An electrode holder slides and swings by hand on a fixed steel post of 15.875 mm, and this part is its guide. The datum is the top of a stop collar on the post, where the guide rests when lowered. The holder's arm is screwed on 111 mm above, by three M3 screws at 12.2 mm radius, evenly spaced with one toward the load. It has a moulded bore round the guide, open below from 69 mm, which tapers by 0.6 degrees a side from 34.8 mm there to 33.9 mm at the top. Under that, a fixed cover leaves a 27 mm opening. The load is 7 N, 85 mm from the post. The holder must rise 80 mm, only then swing 90 degrees, anticlockwise seen from above, and come down only where it started. For this a screw head of 8.5 mm stands out of the post 96 mm up, on the side away from the load. A sprung pad, 7.9 mm across, presses outward with 32 N at 86 mm, toward the load. Reagent vapour is present. Each of 1,500 instruments a year has one.

The load hangs 85 mm out, so a short guide would jam. I use the whole 111 mm: with a friction of 0.2, 2 x 0.2 x 85 / 111 = 0.31, far below the 1 at which it locks. Acetal slides dry on steel and doesn't rust in vapour.

The bore is reamed to 16 mm. Its 0.125 mm of play lets the load dip by about 0.1 mm. The tube is 26 mm outside, to pass the cover, and widens above 76 mm to a head that fills the arm's bore and takes the three threads.

An L-shaped gate, 8.7 mm wide, runs on the screw's head. The upright run gives 80 mm of lift. The level run at its lower end gives the 90 degrees, and rests on the screw while the holder is aside. The pad stays inside the bore even at full lift, with its edge 2 mm from the end.

It is turned from bar, and the gate is milled from two sides.

The part in FreeCAD (millimetres):

```python
"""Friction bush. Its lower end is at z = 0, the datum, and the load lies toward +X.
BRACKET_TOP, WEB_Z, BUSH_Z, BUSH_HEAD_Z and STOP_Z are heights above the bench, which is 194 mm below the datum."""

import math
import FreeCAD as App
import Part
from FreeCAD import Vector


def slope(degrees):
    return math.tan(math.radians(degrees))


def polar(radius, degrees):
    return radius * math.cos(math.radians(degrees)), radius * math.sin(math.radians(degrees))


DRAFT = 0.6
LEAN = slope(DRAFT)
PITCH = {3: 0.5, 4: 0.7, 5: 0.8, 6: 1}
POINT = slope(31)  # length of a drill's point for each mm of its radius
BRACKET_TOP = 188
LIFT = 80
COLLAR_H = 6
WEB_Z = 305
BUSH_Z, BUSH_HEAD_Z, BUSH_D, BUSH_TUBE_D, BUSH_BORE = BRACKET_TOP + COLLAR_H, 270, 33.8, 26, 16  # a guide longer than the arm's reach, so that it can't cock
BUSH_SCREWS = [polar(12.2, a) for a in (0, 120, 240)]
STOP_Z = 290
STOP_HEAD = 8.5
GATE_W = 8.7


def turned(profile):
    """Revolves corners (radius, z) about the z axis."""
    points = [Vector(r, 0, z) for r, z in profile]
    face = Part.Face(Part.makePolygon(points + points[:1]))
    return face.revolve(Vector(0, 0, 0), Vector(0, 0, 1), 360)


def drilled(shape, at, way, d, depth):
    """A hole from a point along a direction, ending in the drill's point."""
    shape = shape.cut(Part.makeCylinder(d / 2, depth, at, way))
    return shape.cut(Part.makeCone(d / 2, 0, d / 2 * POINT, at + way * depth, way))


def tapped(shape, at, way, d, depth):
    """A blind thread, with its core hole three pitches deeper."""
    shape = drilled(shape, at, way, d - PITCH[d], depth + 3 * PITCH[d])
    return shape.cut(Part.makeCylinder(d / 2, depth, at, way))


BUSH_L = WEB_Z - BUSH_Z
BUSH_THREAD, BUSH_NECK, BUSH_FOOT_R = 8.5, BUSH_HEAD_Z - BUSH_Z, BUSH_D / 2 + (WEB_Z - BUSH_HEAD_Z) * LEAN  # its head follows the taper of the arm's bore
BUSH_PROFILE = [(BUSH_BORE / 2, 0.8), (BUSH_BORE / 2 + 0.8, 0), (BUSH_TUBE_D / 2 - 1, 0), (BUSH_TUBE_D / 2, 1), (BUSH_TUBE_D / 2, BUSH_NECK), (BUSH_FOOT_R, BUSH_NECK),
                (BUSH_D / 2, BUSH_L - 0.5), (BUSH_D / 2 - 0.5, BUSH_L), (BUSH_BORE / 2 + 0.5, BUSH_L), (BUSH_BORE / 2, BUSH_L - 0.5)]
GATE_Z = STOP_Z - LIFT - BUSH_Z + (GATE_W - STOP_HEAD) / 2, STOP_Z - BUSH_Z + 0.5


def gate_runs():
    """The upright run keeps the holder from swinging; the level run lets the raised holder swing, and carries it while it is aside."""
    r = GATE_W / 2
    c = r * math.sqrt(0.5)
    low, high = GATE_Z
    end = BUSH_TUBE_D / 2 + 2
    bottom = Vector(0, 0, low - r)
    left_low, left_high = Vector(0, -r, low), Vector(0, -r, high)
    right_high = Vector(0, r, high)
    corners = [bottom, Vector(0, end, low - r), Vector(0, end, low + r), Vector(0, r, low + r), right_high]
    edges = [Part.LineSegment(a, b).toShape() for a, b in zip(corners, corners[1:])]
    edges += [
        Part.Arc(right_high, Vector(0, 0, high + r), left_high).toShape(),
        Part.LineSegment(left_high, left_low).toShape(),
        Part.Arc(left_low, Vector(0, -c, low - c), bottom).toShape(),
    ]
    return Part.Face(Part.Wire(edges)).extrude(Vector(-BUSH_D, 0, 0))


def gate_end():
    """The round end of the level run, on the +X side."""
    r = GATE_W / 2
    bottom, top = Vector(0, 0, GATE_Z[0] - r), Vector(0, 0, GATE_Z[0] + r)
    edges = [
        Part.Arc(bottom, Vector(r, 0, GATE_Z[0]), top).toShape(),
        Part.LineSegment(top, bottom).toShape(),
    ]
    return Part.Face(Part.Wire(edges)).extrude(Vector(0, BUSH_D, 0))


bush = turned(BUSH_PROFILE)
bush = bush.cut(gate_runs())
bush = bush.cut(gate_end())
for x, y in BUSH_SCREWS:
    bush = tapped(bush, Vector(x, y, BUSH_L), Vector(0, 0, -1), 3, BUSH_THREAD)

result = bush.removeSplitter()
Part.show(result)
```
